Two of these parallel links carry a bar that swings against the wafers in a closed pod; at 5,000 pods that makes 10,000 a year. On the wall side a link turns in three snap bearings of 1.8 mm bore, at the middle and 53 mm to either side, between shoulders 122 mm apart. On the other side it holds a bar 68 mm wide by a 1.8 mm hole in each of its 2.5 mm thick cheeks. The two axes are parallel and 21.5 mm apart. When the bar meets the wafers, the link must give 1.2 mm along its length, and the pair should then press with about 12 N, 17 N at most. It is washed in deionised water, shares the wafers' air, and is fitted by hand without tools.

The link has to be hinge and spring at once, so I bend it from 1.6 mm hard-drawn 304 wire and passivate it.

Straight legs would be stiff struts and press far too hard. Here the turning run is 120 mm wide, and each leg steps inward by 22.5 mm on its way to the bar. That sideways lever bends the leg and the long run, which gives the 1.2 mm. At 17 N each of the four legs takes 4.25 N from the bar's cheek, 27 mm inward of its root, and 4.25 x 27 / 0.40 mm³ is about 290 MPa, comfortable for hard-drawn wire. The force itself is an estimate to be tested.

The ends turn inward as 8 mm stubs. They spring apart over the bar and reach about 2 mm past its cheeks, with 1 mm of float on each side.

All bends have a 2.5 mm radius and lie in one plane, so a CNC bender makes the link in one pass. The cut ends are deburred.

The part in OpenSCAD (millimetres):

```openscad
// Retainer link.

$fn = 96;

BAR_W = 68;  // the cheeks straddle the wafer's SEMI M1 flat of 57.5
WIRE_D = 1.6;
WIRE_R = 2.5;
LINK_L = 21.5;
LINK_W = 120;
LINK_KNEES = [8.5, 15];
LINK_STUB = 8;
LINK_FLOAT = 1;

// The wire's centre line; the run along y through the origin turns in the retainer frame.
neck = BAR_W / 2 + LINK_FLOAT + WIRE_R;
half = [
    [0, LINK_W / 2],
    [-LINK_KNEES[0], LINK_W / 2],
    [-LINK_KNEES[1], neck],
    [-LINK_L, neck],
    [-LINK_L, neck - LINK_STUB]
];
link_corners = concat(
    [for (i = [len(half) - 1 : -1 : 0]) [half[i][0], -half[i][1]]],
    half
);

function heading(a, b) = atan2(b[1] - a[1], b[0] - a[0]);
function left(h) = [-sin(h), cos(h)];

// Stations [point, heading] along the bend of radius r at corner b.
function bend(a, b, c, r, steps) =
    let (
        h = heading(a, b),
        k = heading(b, c) - h,
        turn = k > 180 ? k - 360 : k < -180 ? k + 360 : k,
        side = sign(turn),
        start = b - r * tan(abs(turn) / 2) * [cos(h), sin(h)],
        centre = start + side * r * left(h)
    )
    [for (i = [0 : steps])
        let (g = h + turn * i / steps)
        [centre - side * r * left(g), g]];

// Round wire of diameter d along the corners, bent to radius r.
module wire(corners, d, r) {
    n = $fn;
    last = len(corners) - 1;
    stations = concat(
        [[corners[0], heading(corners[0], corners[1])]],
        [for (i = [1 : last - 1])
            each bend(corners[i - 1], corners[i], corners[i + 1], r, n / 4)],
        [[corners[last], heading(corners[last - 1], corners[last])]]
    );
    rings = len(stations);

    points = [for (s = stations, j = [0 : n - 1])
        let (
            a = 360 * j / n,
            p = s[0] + d / 2 * cos(a) * left(s[1])
        )
        [p[0], p[1], d / 2 * sin(a)]];

    sides = [for (i = [0 : rings - 2], j = [0 : n - 1])
        let (k = (j + 1) % n)
        [i * n + j, (i + 1) * n + j, (i + 1) * n + k, i * n + k]];

    polyhedron(
        points = points,
        faces = concat(
            [[for (j = [0 : n - 1]) j]],
            sides,
            [[for (j = [n - 1 : -1 : 0]) (rings - 1) * n + j]]
        ),
        convexity = 6
    );
}

wire(link_corners, WIRE_D, WIRE_R);
```
